A pin-connected building toy needs an open rectangular frame. Five of them in one kit form a gearbox, carry a motor and steady an upright shaft. Datum: the frame's centre, z through its thickness.
- Neighbours sit on an 8 mm grid, which leaves 40 x 56 x 8 mm.
- Pin holes along z at x = ±16, y = ±8 and ±24.
- Pin holes along y through both ends at x = 0 and ±8; along x through both long sides at y = 0 and ±16.
- Every hole is 4.9 mm, with a 6.2 x 0.8 mm recess at both mouths, and takes snap pins or a turning 4.7 mm axle.
- Gears turn in the middle: keep 24 x 40 mm clear.
- Worst load: 40 N sideways, 44 mm from an end face that two level pins hold, 16 mm apart, with one upright pin at a corner beside them. A pin's catch lets go at about 10 N.
- Indoor use, assembled by children; 100,000 a year.

Holes in three directions decide the mould. The two plates form the upright holes and the opening, and four slides form the level ones. Each level hole is cored from outside only, so it narrows steadily inward. A slide can't form the recess at its inner mouth, so that recess opens downward as an arch and leaves with the plate. The opening also widens downward, by 1 degree a side, from 24.2 x 40.2 mm.

ABS is stiff enough and holds the pin fits. The load is light on the holes: 20 N on a 4.7 mm pin over 6.2 mm of bore is 0.7 MPa. It also levers at the held end with 40 × 44 = 1,760 N mm, which two catches of 10 N can't hold. The upright pin helps against a push one way only; the other way, the pins let go before the frame breaks. The frame then tips on the edge of its flat end face, where the corner's rounding starts at x = 16, 8 and 24 mm from the two catches, so they hold 10 × (8 + 24) = 320 N mm, or 7 N of the 40 N. So the kit's designer is asked for a second upright pin, in the other corner hole of that end, and for a 5-hole beam over it, 39.4 mm long, in place of the 3-hole beam that is pinned to the same neighbour and stops short of that hole. Either upright pin then takes 1,760 / 32 = 55 N, which is 1.9 MPa in its hole. The frame has the hole for this pin; until the kit has the pin and the longer beam, the end holds only the 7 N that way. Solid 7.8 mm bars would sink as they cool, so the long sides have pockets 2.8 mm deep from above and below, and the ends have pockets 2.6 mm deep from outside. Rings of material stay round the holes. Straight walls in the end pockets would drag on the slides, so these have 1 degree of draft, 0.05 mm a side at the floor. The outside is 39.8 x 55.8 x 7.8 mm, which leaves 0.2 mm between neighbours.

The model, in CadQuery:

```python
"""Frame. 5 x 7 holes, long along y. Upright holes alternate with level ones along the long sides; between the corners, those of the ends are all level."""

from math import radians, tan
import cadquery as cq

PITCH = 8
CORE_DRAFT = 1
SIDE_DRAFT = 0.7
CORE_SLOPE = tan(radians(CORE_DRAFT))
BEAM_H = 7.8
HOLE_D = 4.9
RECESS_D, RECESS_H = 6.2, 0.8
BEAM_RIM, RING_D = 1.2, 7.2
CORE_H, CORE_RIB = 2.8, 2
END_PLAY = 0.1
FRAME_X, FRAME_Y = 2 * PITCH, 3 * PITCH
FRAME_POCKET, FRAME_RING_D = 2.6, 8.1


def turned(*profile):
    """A solid of revolution about z, from (radius, z) corners."""
    return cq.Workplane("XZ").polyline(profile).close().revolve(360, (0, 0, 0), (0, 1, 0)).val()


def mirrored(*profile):
    """A profile that ends on z = 0, continued below it."""
    return (*profile, *((r, -z) for r, z in reversed(profile) if z))


def pin_hole():
    """The system's pin hole, with a recess at each mouth for a pin's collar or lip."""
    floor = BEAM_H / 2 - RECESS_H
    return turned(*mirrored((0, PITCH / 2), (RECESS_D / 2, PITCH / 2), (RECESS_D / 2, floor), (HOLE_D / 2 + floor * CORE_SLOPE, floor), (HOLE_D / 2, 0)))


def side_hole():
    """A pin hole that one core forms from +z, so that it narrows all the way through from the usual mouth."""
    half, floor = PITCH / 2, BEAM_H / 2 - RECESS_H
    bore = [(HOLE_D / 2 + floor * CORE_SLOPE - (floor - z) * tan(radians(SIDE_DRAFT)), z) for z in (floor, -half)]
    return turned((0, half), (RECESS_D / 2, half), (RECESS_D / 2, floor), *bore, (0, -half))


def frame_opening(grow=0):
    """The frame's opening, which widens downward."""
    widening = 2 * PITCH * CORE_SLOPE
    return (
        cq.Workplane("XY", origin=(0, 0, BEAM_H / 2 - PITCH))
        .rect(2 * (FRAME_X + grow) - BEAM_H + widening, 2 * (FRAME_Y + grow) - BEAM_H + widening)
        .extrude(PITCH, taper=CORE_DRAFT)
    )


def at_upright_holes(solid):
    """Copies of a solid at all the upright holes."""
    return (
        cq.Workplane("XY")
        .rarray(2 * FRAME_X, 2 * PITCH, 2, 4)
        .eachpoint(lambda place: solid.moved(place), True)
    )


half = BEAM_H / 2
outline = cq.Sketch().rect(2 * FRAME_X + BEAM_H, 2 * FRAME_Y + BEAM_H).vertices().fillet(half)

# the pockets of one end narrow inward, so the rings and ribs between them widen
widening = FRAME_POCKET * CORE_SLOPE
end_ribs = (
    cq.Workplane("ZX", origin=(0, FRAME_Y + half - FRAME_POCKET, 0))
    .rarray(1, PITCH, 1, 3)
    .circle(RING_D / 2 + widening)
    .extrude(FRAME_POCKET, taper=CORE_DRAFT)
    .rarray(1, PITCH, 1, 2)
    .rect(CORE_RIB + 2 * widening, 2)
    .extrude(FRAME_POCKET, taper=CORE_DRAFT)
)
end_pockets = (
    cq.Workplane("XZ", origin=(0, FRAME_Y + half, 0))
    .rect(3 * PITCH + 1.4, BEAM_H - 2 * BEAM_RIM)
    .extrude(FRAME_POCKET, taper=CORE_DRAFT)
    .cut(end_ribs)
)

# from above and below, round the tubes of the level holes
rings = at_upright_holes(turned(*mirrored((0, half), (FRAME_RING_D / 2, half), (FRAME_RING_D / 2 + half * CORE_SLOPE, 0))))
tubes = (
    cq.Workplane("YZ")
    .rarray(2 * PITCH, 1, 3, 1)
    .circle(RING_D / 2 - END_PLAY)
    .extrude(3 * FRAME_X / 2, both=True)
)
coring = (
    cq.Workplane("XY", origin=(0, 0, -half))
    .rarray(2 * FRAME_X + RECESS_H / 2, 2 * PITCH, 2, 3)
    .rect(BEAM_H - 2 * BEAM_RIM - RECESS_H / 2, PITCH + 1.4)
    .extrude(CORE_H, taper=CORE_DRAFT)
    .mirror("XY", union=True)
    .cut(rings)
    .cut(tubes)
)

# on the beams' centre lines, facing outward
level_holes = [cq.Plane((k * PITCH, s * FRAME_Y, 0), (-s, 0, 0), (0, s, 0)) for s in (1, -1) for k in (-1, 0, 1)]
level_holes += [cq.Plane((s * FRAME_X, k * 2 * PITCH, 0), (0, s, 0), (s, 0, 0)) for s in (1, -1) for k in (-1, 0, 1)]

part = (
    cq.Workplane("XY")
    .placeSketch(outline)
    .extrude(half, taper=CORE_DRAFT)
    .mirror("XY", union=True)
    .cut(frame_opening())
    .cut(coring)
    .cut(at_upright_holes(pin_hole()))
    .cut(end_pockets)
    .cut(end_pockets.rotate((0, 0, 0), (0, 0, 1), 180))
)

r = RECESS_D / 2
recess_limit = frame_opening(RECESS_H)
level_bore = side_hole()
for place in level_holes:
    # the inner recesses open downward for the mould
    recess = (
        cq.Workplane(place)
        .moveTo(r, 0)
        .threePointArc((0, r), (-r, 0))
        .lineTo(-r - END_PLAY, -half - 1)
        .lineTo(r + END_PLAY, -half - 1)
        .close()
        .extrude(-PITCH / 2)
        .intersect(recess_limit)
    )
    part = part.cut(recess).cut(cq.Workplane(obj=level_bore.moved(place.location)))

result = part
```
